A cylinder lifts a heavy tower seat through a round steel pad, 1,000 mm across and 150 thick, in the middle of a hub. The hub's shell has an inside diameter of 1,300. A lid 50 thick already joins the shell to the pad's upper face, but the pad's lower edge is loose. It needs a link to the shell that helps to carry the load and keeps the pad from tipping. The load is 9.1 MN upward in work and 12.4 in an accident, after which the seams are inspected. The pad's lower face must stay free, since it is ground after welding. Right below the level of that face another ring, 1,002 inside and 50 thick, is fixed in the shell. Two a year.

A ring fits the gap all round and carries the load evenly into the shell, where single ribs would load it in spots. It is cut from S355 plate, 1,298.5 outside and 1,001.5 inside, and set flush with the pad's lower face, so that the face can still be ground.

I make it 50 thick like the lid, so that the two share the load. Half of 12.4 MN then bends a ring that is 150 mm wide with its seams and held at both edges: about 310 to 355 MPa there, which is at yield. In work it is about 230 to 260. With the lid 150 above it, the ring also gives the pad a second level of support against tipping. It is plasma cut, its edges are bevelled by hand torch, and what is left of them is ground to fit the shell and the pad, since a plasma cut isn't true enough for so small a play. The hub is painted after welding, but by then the lid and the other ring shut this one in, and paint can't reach it.

The ring has 0.75 of play all round, since one of 1,300 and 1,000 couldn't be slid in between the shell and the pad. Only the lower side of its edges can be reached, and from there a seam would go only some 10 deep between square edges, of the 50 that are needed. So both edges are bevelled from below at 45 degrees, 48 deep, which leaves a land of 2 at the top, thin enough for the first run to melt through. They are welded right through, ground flush and tested with ultrasound before the other ring goes in. The stresses above count on that.

The other ring then hides both seams, so after an accident they can't be inspected by eye. They are tested with ultrasound: the outer one through the shell from outside, the inner one from the pad's lower face, once the cylinder is off it.

The model, in FreeCAD:

```python
"""Hub collar."""

import FreeCAD as App
import Part
from FreeCAD import Vector

HUB_D = 1400
HUB_T = 50
LID_T = 50
SOCKET_D = 1000
WELD_PLAY, ROOT_FACE = 1.5, 2  # play on the diameter, and the land that is welded through from below


def make_hub_collar():  # joins the pad's lower edge to the shell; both edges are bevelled from below
    outer = (HUB_D - 2 * HUB_T - WELD_PLAY) / 2
    inner = (SOCKET_D + WELD_PLAY) / 2
    bevel = LID_T - ROOT_FACE
    top = LID_T / 2
    profile = Part.makePolygon([
        Vector(inner + bevel, 0, -top),
        Vector(outer - bevel, 0, -top),
        Vector(outer, 0, top - ROOT_FACE),
        Vector(outer, 0, top),
        Vector(inner, 0, top),
        Vector(inner, 0, top - ROOT_FACE),
        Vector(inner + bevel, 0, -top),
    ])
    return Part.Face(profile).revolve(Vector(0, 0, 0), Vector(0, 0, 1), 360)


result = make_hub_collar()
Part.show(result)
```
